A 10 kg battery slides down into a drone between two side beams, and is changed many times a day. This piece guides, carries and latches its right side. x runs to the right from the aircraft's middle, y toward the tail, z up from the beams' mid-height.

- Beam: from x = 115 to 141, top at z = 42, M4 threads at x = 128, y = 66 and 186. Beside the pack its inner face has holes of 11 and 19 mm, all within y = 144 to 206 and z = -25 to 25; they must not catch the pack.
- Pack: side at x = 110, from y = 52 to 204. Its groove is 20.8 mm wide and 6 mm deep at y = 143. Its head rests at z = 48.
- Pack's ledge: z = 48 to 54, out to x = 136, at y = 105.
- Latch: 48 x 14 x 4 mm, turns 90° on a 6 mm shoulder screw at (147, 105), underside at z = 54.6. A 4 x 5 mm ball plunger sits 11 mm outboard of the screw. The screw's shoulder is 16 mm long: a wave washer has 0.7 mm under its head, and a 10 mm washer and an M5 lock nut close it from below.

Spray and dust. 200 a year.

Guide, shelf, latch post and stops can be one piece if no tool has to release it. At 200 a year, sintered PA12 does that without a mould, and the battery slides on it without scratching.

A 6 mm plate lies on the beam and forms the shelf at z = 48, where the pack's head rests. From it a 4.2 mm wall hangs down inside the beam to z = -30, covering the holes there. It leaves the pack 0.8 mm of play, and its upper edge is bevelled to lead the pack in.

A rail 20 mm wide and 5.5 mm deep runs in the pack's groove, with 0.4 mm each side. Its upper end is tapered.

A boss outside the beam carries the latch 0.6 mm above the pack's ledge. The raised corner beside it stops the latch both shut and open, and a pocket holds the bonded ball plunger. An opening in the hanging wall saves material.

The model, in build123d:

```python
"""Right battery guide."""

import functools
from build123d import *

FRAME_H = 84
FRAME_TOP = FRAME_H / 2
BEAM_X = 128
BEAM_W = 26
BEAM_OUT, BEAM_IN = BEAM_X + BEAM_W / 2, BEAM_X - BEAM_W / 2
BATTERY_HALF = 110
GUIDE_FROM, GUIDE_TO, GUIDE_T, GUIDE_SCREW_Y = 56, 208, 6, (66, 186)  # the guides cover the beams' rear holes
RAIL_Y, RAIL_W = 143, 20  # off the pack's middle, so that it goes in one way only
LATCH_X = 147
LATCH_Y = 105
LATCH_W = 14
LATCH_T = 4
LEDGE_T = 6
LATCH_PIN_D = 6
LATCH_PIN_L = 16
LATCH_POST = 5
DETENT_X = 11
DETENT_D = 4
DETENT_L = 5
HEAD_Z = FRAME_TOP + GUIDE_T
LATCH_Z = HEAD_Z + LEDGE_T + 0.6
LATCH_HEAD_Z = LATCH_T + 0.7  # leaves room for the wave washer
CLEAR = {3: 3.4, 4: 4.5, 5: 5.5, 6: 6.6, 8: 9}
UP, DOWN = (0, 0, 1), (0, 0, -1)
ON_BASE = (Align.CENTER, Align.CENTER, Align.MIN)


def facing(point, direction):
    """A place whose Z points along direction."""
    return Location(Plane(origin=point, z_dir=direction))


def block(x0, x1, y0, y1, z0, z1, mode=Mode.ADD):
    with Locations(((x0 + x1) / 2, (y0 + y1) / 2, (z0 + z1) / 2)):
        Box(abs(x1 - x0), abs(y1 - y0), abs(z1 - z0), mode=mode)


def boss(point, along, d, length, mode=Mode.ADD):
    with Locations(facing(point, along)):
        Cylinder(d / 2, length, align=ON_BASE, mode=mode)


def hole(point, along, d, depth, lead=0):
    """A hole from point, with a lead-in chamfer at its mouth."""
    boss(point, along, d, depth, Mode.SUBTRACT)
    if lead:
        with Locations(facing(point, along)):
            Cone(d / 2 + lead, d / 2, lead, align=ON_BASE, mode=Mode.SUBTRACT)


def polygon(points, plane=Plane.XY):
    """A face through corners (u, v) or (u, v, radius)."""
    with BuildSketch() as sketch:
        with BuildLine():
            Polyline(*[p[:2] for p in points], close=True)
        make_face()
        for u, v, radius in (p for p in points if len(p) == 3):
            fillet(sketch.vertices().sort_by_distance((u, v, 0))[0], radius)
    return plane * sketch.sketch


@functools.cache
def make_right_guide():
    inside, post = BATTERY_HALF + 0.8, LATCH_W / 2 + 0.05
    with BuildPart() as part:
        extrude(polygon([(BEAM_OUT - 1, FRAME_TOP), (BEAM_OUT - 1, HEAD_Z), (inside + 2, HEAD_Z), (inside, HEAD_Z - 4), (inside, -30), (BEAM_IN, -30), (BEAM_IN, FRAME_TOP)],
                        Plane.XZ.offset(-GUIDE_FROM)), GUIDE_TO - GUIDE_FROM, dir=(0, 1, 0))
        extrude(polygon([(RAIL_Y - RAIL_W / 2, -30), (RAIL_Y + RAIL_W / 2, -30), (RAIL_Y + RAIL_W / 2, HEAD_Z - 10), (RAIL_Y + 5, HEAD_Z - 4), (RAIL_Y - 5, HEAD_Z - 4),
                         (RAIL_Y - RAIL_W / 2, HEAD_Z - 10)], Plane.YZ.offset(inside)), 5.5, dir=(-1, 0, 0))
        block(inside, BEAM_IN, GUIDE_FROM + 14, RAIL_Y - RAIL_W / 2 - 6, -20, FRAME_TOP - 12, Mode.SUBTRACT)
        block(BEAM_X, LATCH_X, LATCH_Y - 10, LATCH_Y + 10, FRAME_TOP, HEAD_Z)
        boss((LATCH_X, LATCH_Y, FRAME_TOP), UP, 20, LATCH_Z - FRAME_TOP)
        with Locations((LATCH_X, LATCH_Y)):
            block(0, DETENT_X + 5, -5, post + LATCH_POST, FRAME_TOP, LATCH_Z)
            block(post, DETENT_X + 5, post, post + LATCH_POST, LATCH_Z, LATCH_Z + LATCH_T)  # stops the latch shut and open
            hole((DETENT_X, 0, LATCH_Z), DOWN, DETENT_D + 0.2, DETENT_L)  # bond line
            hole((0, 0, FRAME_TOP), UP, LATCH_PIN_D + 0.2, 20)
            hole((0, 0, FRAME_TOP), UP, 11, LATCH_Z + LATCH_HEAD_Z - LATCH_PIN_L - FRAME_TOP)
        for y in GUIDE_SCREW_Y:
            hole((BEAM_X, y, FRAME_TOP), UP, CLEAR[4], GUIDE_T)
    return part.part


result = make_right_guide()
```
